Where the steel cap of a 24 kV vacuum interrupter is sealed to the end of its ceramic tube, the seam needs a screen from the electric field, at cap potential, while the open bottle withstands 60 kV for a minute and a 125 kV impulse. Measured from the tube's end face, the cap's flat floor, 52 mm across, lies 0.1 mm outward; a steel ring's flange, 41 mm across, starts level with the end face and reaches 2.9 mm inward, a 38 mm bellows continues from it, and a floating metal shield, 57 mm across, begins 36 mm in. The tube's bore is 60 mm, give or take 1%, and the screen, of which we need 30,000 a year, carries no current or outside load but must go through vacuum furnace runs at 880 °C and 810 °C and then stay clean in high vacuum for 20 years.

A shallow cup with an open floor does this, its wall standing between the seam and the field. I draw it from 0.6 mm 304L, which survives both furnace runs and has only itself to carry.

The floor is pierced to 41.1 mm, so the ring's flange centres it with 0.05 mm of play a side. Outside the hole a flat band about 4 mm wide is brazed to the cap; nickel plating lets the braze wet.

At 55 mm across, the wall clears the ceramic by 2.5 mm. A bore 1% small takes 0.3 mm of that, and the steel's greater growth in the furnace about 0.2 mm. The cup is 10 mm deep, which carries its rim well past the seam and leaves 26 mm to the floating shield.

A bare sheet edge would concentrate the field, so the rim is curled inward by 240° to a roll 3.6 mm across, with the cut edge facing the cup's own wall. The roll stays open, so no gas is trapped. Barrel polishing removes burrs.

The part in build123d (millimetres):

```python
"""End shield."""

from build123d import *

BRAZE_PLAY = 0.1
SHIELD_T, SHIELD_BEND, CURL_ANGLE = 0.6, 2.5, 240  # bends and curls are mid-sheet radii
END_D, END_H, END_CURL = 55, 10, 1.5  # end shield
KEY_RING_D = 41
END_HOLE = KEY_RING_D + BRAZE_PLAY


def drawn(line, thickness):
    """A round sheet-metal shell about its mid-sheet line (radius, height)."""
    with BuildPart() as shell:
        with BuildSketch(Plane.XZ):
            trace(line, thickness)
        revolve()
    return shell.part


def shield_line(points, bend, curl=0):
    """A shield's mid-sheet line; the last point is on its upright wall, where the curl starts."""
    with BuildLine() as middle:
        FilletPolyline(*points, radius=bend)
        if curl:
            JernArc(points[-1], (0, 1), curl, CURL_ANGLE)
    return middle.line


def end_points(thickness=SHIELD_T):
    """An end shield: floor and wall."""
    floor, wall = thickness / 2, (END_D - thickness) / 2
    return (0, floor), (wall, floor), (wall, END_H - END_CURL - floor)


with BuildPart() as shield:
    add(drawn(shield_line(end_points(), SHIELD_BEND, END_CURL), SHIELD_T))
    Hole(END_HOLE / 2)

result = shield.part
```
